Between a robot's right upper arm and forearm sits the elbow's gearbox. The datum is the elbow axis, along y; z points up the arm, y − is the gear side, in mm.

- Above: a twist servo's horn faces down at x 20, y 0, z 65. An aluminium adapter on the horn reaches down to z 62, 1.5 into the bore of a 6805 bearing (25 bore), which lies below the horn from z 63.5 to 56.5 and carries this piece. Four M3 screws on a 14 circle go through the adapter into the horn and bring up to 2.4 N m. Keep below z 54 outside the bearing.
- Elbow servo: shaft on y at x −20.7, z 20.7, horn plane at y −25; lugs at y −6.5, case bottom at y 21. The 40 × 20 case may lie at any angle.
- Gear cover: meets this piece at y −33, screws at (x, z) −23, 46; −47, 22; 6.5, 30.
- Forearm: bends 0 to 110° toward x, 5.1 N m at stall. Its rear bearing, a 625, has its front face at y 31 and an M5 screw.
- 30 a year.

The servo lies at 45°, down and away from the bend, so its 40 mm length stays clear of the forearm as that rises on the other side. It drops into its pocket from the gear side and bears on its lugs. A back wall 8.5 thick closes the case in and carries the boss and trapped lock nut for the forearm's rear pivot.

From the cradle a wall and a round post rise to y −33 and hold the gear cover at three screws. Between them the gears have room to turn.

On top, a flange 8 thick carries a spigot into the 6805 bearing. The bearing takes the weight of forearm and hand. The four screws draw the hub up against it and bring the torque: 2.4 / (4 × 0.007) = 86 N each at stall.

It is printed in PETG on its side. The spigot is printed slightly large and milled to a press fit, since a raw print would sit loose or crooked.

The part in FreeCAD (millimetres):

```python
"""Right elbow housing."""

import math
import FreeCAD as App
import Part
from FreeCAD import Vector

HERE = App.Placement()
LEFT = Vector(1, 0, 0)
FRONT = Vector(0, -1, 0)
UP = Vector(0, 0, 1)
DOWN = Vector(0, 0, -1)
FAR = 300  # beyond any piece


def seat(origin, out, along):
    """A place whose z points out and whose x lies along."""
    x = Vector(along).normalize()
    return App.Placement(Vector(*origin), App.Rotation(x, out.cross(x), out, "ZXY"))


def polar(r, angle):
    return r * math.cos(math.radians(angle)), r * math.sin(math.radians(angle))


def ring(r, count, first=45):
    return [polar(r, first + k * 360 / count) for k in range(count)]


class Screws:
    """A set of like screws: their heads bear at points, face out, clamp grip and lie in counterbores sink deep."""

    def __init__(self, size, points, out, grip, sink=0):
        self.size = size
        self.points = points
        self.out = out
        self.grip = grip
        self.sink = sink


class Servo:
    """About the shaft, with z = 0 at the horn's face; the case runs from -near to far along x, its lugs bear at z = seat.
    Its flat lead leaves the near end wall, low down, through a boot (wide, proud, high)."""

    def __init__(self, near, far, width, seat, bottom, lug, ear, holes, screw, boot):
        self.near = near
        self.far = far
        self.width = width
        self.seat = seat
        self.bottom = bottom
        self.lug = lug
        self.ear = ear
        self.holes = holes
        self.screw = screw
        self.boot = boot


SCREWS = {  # thread: diameter, head across, head high, clearance hole, pilot hole (0: it goes into a tapped part)
    "2.9": (2.9, 5.5, 2.4, 3.3, 2.3), "3.9": (3.9, 7.4, 3.2, 4.4, 3.1),
    "M3": (3, 5.6, 2.4, 3.4, 0), "M5": (5, 9.5, 3.7, 5.4, 0)}
NUTS = {"M5": (5, 8, 4.7, 6.2)}  # ISO 10511: thread, flats, hexagon, height
BEARINGS = {"625": (5, 8.5, 16, 5), "6805": (25, 28.8, 37, 7)}  # bore, inner ring, outside, width
PRESS = 0.04
POCKET = 0.3
LEAD_IN = 0.4
STANDARD = Servo(10, 30, 20, -18.5, -46, 3, 7, [(x, y) for x in (-14.5, 34.5) for y in (-5, 5)], "2.9x13", (4.6, 3, 5))
PLUG_WAY = 10.5
DISC_HOLES = ring(7, 4)
LEG_IDLER = ("625", "M5", 4.5)  # bearing, lock nut, and the nut's depth behind the bearing's face
MODULE = 1.5
PITCH_GEARS, ARM_GEARS = (15, 24), (12, 27)  # teeth of a pinion and its wheel
CENTRES = MODULE * sum(PITCH_GEARS) / 2
PINION_Z = -4
GEAR_SEAT = 8
ELBOW = (0, 20, -65)
COVER_Y, GEAR_ARM_Y, HOUSING_BACK, LUG_Y = (-39, -33), (-31, -21), (21.5, 30), (31, 38)
PINION_AT = polar(CENTRES, 135)
GEAR_SERVO = seat((PINION_AT[0], GEAR_ARM_Y[1] + PINION_Z, PINION_AT[1]), FRONT, Vector(-1, 0, -1))
HOUSING = [(-58, 21), (-24, 55, 3), (-6, 37), (13, 38, -5), (13, 21), (2, 21), (-40, -19, 3), (-58, -1)]
HOUSING_WALL = [(-58, 21), (-24, 55, 3), (-16, 47), (-16, 43), (-48, 11)]
GEAR_COVER_SCREWS = Screws("3.9x16", [(-23, COVER_Y[0], 46), (-47, COVER_Y[0], 22), (6.5, COVER_Y[0], 30)], FRONT, 6)
CAP_Z = (1.5, 8.5, 10.25)
HUB_Z = 11
ADAPTER_Z = (-1.5, CAP_Z[0], 3)
HUB_SCREWS = Screws("M3x12", [(*p, 9) for p in DISC_HOLES], UP, 9, 40)


def lifted(axis, w, u, v):
    """The point (u, v) at height w along axis: (x, z) on y and (x, y) on z."""
    return Vector(u, w, v) if axis == "y" else Vector(u, v, w)


def rounded_outline(corners, axis, w):
    """A face through corners, each rounded to its radius, or chamfered where that is negative."""
    points, arcs = [lifted(axis, w, *c[:2]) for c in corners], []
    for k, (p, corner) in enumerate(zip(points, corners)):
        a = (points[k - 1] - p).normalize()
        b = (points[(k + 1) % len(points)] - p).normalize()
        r, half = corner[2] if len(corner) > 2 else 0, a.getAngle(b) / 2
        back = r / math.tan(half) if r > 0 else -r
        middle = p + (a + b).normalize() * (r / math.sin(half) - r) if r > 0 else None
        arcs.append((p + a * back, middle, p + b * back))
    edges = []
    for (start, middle, end), after in zip(arcs, arcs[1:] + arcs[:1]):
        if middle is not None:
            edges.append(Part.Arc(start, middle, end).toShape())
        elif (end - start).Length > 1e-6:
            edges.append(Part.LineSegment(start, end).toShape())
        if (after[0] - end).Length > 1e-6:
            edges.append(Part.LineSegment(end, after[0]).toShape())
    return Part.Face(Part.Wire(edges))


def plate(axis, span, corners, at=HERE):
    """An outline extruded over span along axis; its corners are (x, z) on y and (x, y) on z."""
    solid = rounded_outline(corners, axis, span[0]).extrude(lifted(axis, span[1] - span[0], 0, 0))
    return solid.transformed(at.toMatrix())


def block(xs, ys, zs, r=0, at=HERE):
    """A box whose edges along z are rounded."""
    return plate("z", zs, [(xs[i], ys[k], r) for i, k in ((0, 0), (1, 0), (1, 1), (0, 1))], at)


def rod(axis, span, d, centre=(0, 0), at=HERE):
    """Round boss or hole over span along axis."""
    solid = Part.makeCylinder(d / 2, span[1] - span[0], lifted(axis, span[0], *centre), lifted(axis, 1, 0, 0))
    return solid.transformed(at.toMatrix())


def turned(profile, at=HERE):
    """Corners (r, z) revolved about z."""
    solid = rounded_outline(profile, "y", 0).revolve(Vector(0, 0, 0), UP, 360)
    return solid.transformed(at.toMatrix())


def both(half):
    return -half, half


def cut_all(part, tools):
    for tool in tools:
        part = part.cut(tool)
    return part.removeSplitter()


def screw_holes(screws, at=HERE):
    """Counterbore, clearance hole and pilot hole: cut alike from the piece that is held and the one that holds."""
    thread, length = screws.size.split("x")
    _, head, _, clear, pilot = SCREWS[thread]
    if screws.sink:
        top = [(0, screws.sink), (head / 2 + 0.4, screws.sink), (head / 2 + 0.4, 0), (clear / 2, 0)]
    else:
        top = [(0, 0.5), (clear / 2, 0.5)]
    if pilot:
        tip = [(pilot / 2, -screws.grip), (pilot / 2, -float(length) - 1), (0, -float(length) - 1)]
    else:
        tip = [(0, -screws.grip)]
    profile = [*top, (clear / 2, -screws.grip), *tip]
    turn = App.Rotation(UP, screws.out)
    return [turned(profile, at * App.Placement(Vector(*p), turn)) for p in screws.points]


def lug_screws(servo):
    return Screws(servo.screw, [(*p, servo.seat + servo.lug) for p in servo.holes], UP, servo.lug)


def case_pocket(servo, at, above):
    """Room for the case, for its lugs on their way in, and for their screws."""
    half = servo.width / 2 + POCKET
    sections = []
    for z, e in ((servo.bottom - 0.5, POCKET), (servo.seat - LEAD_IN, POCKET), (servo.seat, POCKET + LEAD_IN)):
        x0, x1, y = -servo.near - e, servo.far + e, servo.width / 2 + e
        sections.append(Part.makePolygon([Vector(x0, -y, z), Vector(x1, -y, z), Vector(x1, y, z), Vector(x0, y, z), Vector(x0, -y, z)]))
    return [
        Part.makeLoft(sections, True, True).transformed(at.toMatrix()),
        block((-servo.near - POCKET, servo.far + POCKET), both(half), (servo.seat, servo.seat + 1), at=at),
        block((-servo.near - servo.ear - 1, servo.far + servo.ear + 1), both(half), (servo.seat, servo.seat + above), at=at),
        *screw_holes(lug_screws(servo), at)]


def servo_pocket(servo, at, above):
    """With a slot for the boot on its way in, and a window for the lead and its plug through the floor."""
    wide, proud, _ = servo.boot
    bay, zs = (-servo.near - 2 * proud - 0.5, 1 - servo.near), (servo.bottom - 0.5, servo.bottom - 0.5 + PLUG_WAY)
    return [
        *case_pocket(servo, at, above),
        block((-servo.near - proud - 2, 0), both(wide / 2 + POCKET), (zs[0], servo.seat + 1), at=at),
        block(bay, both(PLUG_WAY / 2), (servo.bottom - 14, zs[1]), r=2, at=at)]


def nut_trap(idler, at, depth):
    """Hole and hexagon for an idler's screw and nut; at: the bearing's face, with z toward the nut."""
    _, nut, nut_depth = idler
    return [
        rod("z", (-1, depth), SCREWS[nut][3], at=at),
        plate("z", (nut_depth, depth), ring((NUTS[nut][1] + POCKET) / math.sqrt(3), 6, 0), at)]


def idler_post(idler, at, gap):
    """A boss that meets the bearing's inner ring only."""
    r = BEARINGS[idler[0]][1] / 2
    return turned([(0, 0), (r + 0.1, 0, -0.3), (r + 0.1, gap + 0.5), (0, gap + 0.5)], at)


def horn_holes(screws, at, centre):
    return [*screw_holes(screws, at), rod("z", (-1, screws.grip + screws.sink), centre, at=at)]


def twist_hub(at):
    """A spigot for the 6805 bearing, which reaches the horn adapter."""
    r, shoulder, end = (BEARINGS["6805"][0] + PRESS) / 2, BEARINGS["6805"][1] / 2, ADAPTER_Z[2]
    return turned([(0, end), (r - 0.6, end), (r, end + 0.6), (r, CAP_Z[1]), (shoulder, CAP_Z[1]), (shoulder, HUB_Z + 0.5), (0, HUB_Z + 0.5)], at)


LUG_AXLE = seat((0, LUG_Y[0], 0), FRONT, LEFT)


def gear_housing():
    """Servo cradle, back wall and the cover's posts: alike at shoulder and elbow."""
    lugs = GEAR_SERVO.Base.y - STANDARD.seat
    housing = plate("y", (lugs, HOUSING_BACK[1]), HOUSING)
    housing = housing.cut(plate("y", (lugs + 6, HOUSING_BACK[1] - 4), [(-3, 26), (14, 24), (14, 39), (-7, 39), (-7, 33)]))
    for piece in (
            plate("y", HOUSING_BACK, [(-30, -9), (13, -16, -8), (13, 24), (0, 24)]),
            plate("y", (COVER_Y[1], lugs), HOUSING_WALL),
            rod("y", (COVER_Y[1], lugs), 10, GEAR_COVER_SCREWS.points[2][::2]),
            idler_post(LEG_IDLER, LUG_AXLE, 1)):
        housing = housing.fuse(piece).removeSplitter()
    return cut_all(housing, nut_trap(LEG_IDLER, LUG_AXLE, 12))


def gear_housing_holes():
    return [
        *servo_pocket(STANDARD, GEAR_SERVO, 20),
        rod("y", (COVER_Y[1], GEAR_ARM_Y[1] + 1), MODULE * (ARM_GEARS[0] + 7), PINION_AT),
        block(both(11), (-24, -16.2), (-FAR, GEAR_SEAT - 3), r=3.5, at=GEAR_SERVO),
        *screw_holes(GEAR_COVER_SCREWS)]


ELBOW_HUB = seat((ELBOW[1], 0, -ELBOW[2]), DOWN, LEFT)


def make_right_elbow_housing():
    """The elbow's gearbox, hung from the twist servo by a hub."""
    top = -ELBOW[2] - HUB_Z
    housing = gear_housing().cut(block(both(FAR), both(FAR), (top, FAR)))
    for piece in (
            plate("z", (top - 8, top), [(-28, -30), (-12, -30), (ELBOW[1] + 21, -21, 18), (ELBOW[1] + 21, 21, 18), (0, HOUSING_BACK[1]), (-28, HOUSING_BACK[1])]),
            plate("y", (12, HOUSING_BACK[1]), [(-20, top - 7), (3, top - 7), (3, top - 11), (8, 36), (-5, 26), (-10, 30)]),
            plate("y", (GEAR_SERVO.Base.y - STANDARD.seat, 12), [(-17, top - 7), (-11, top - 7), (-11, top - 13)]),
            twist_hub(ELBOW_HUB)):
        housing = housing.fuse(piece).removeSplitter()
    return cut_all(housing, gear_housing_holes() + horn_holes(HUB_SCREWS, ELBOW_HUB, 4))


result = make_right_elbow_housing()
Part.show(result)
```
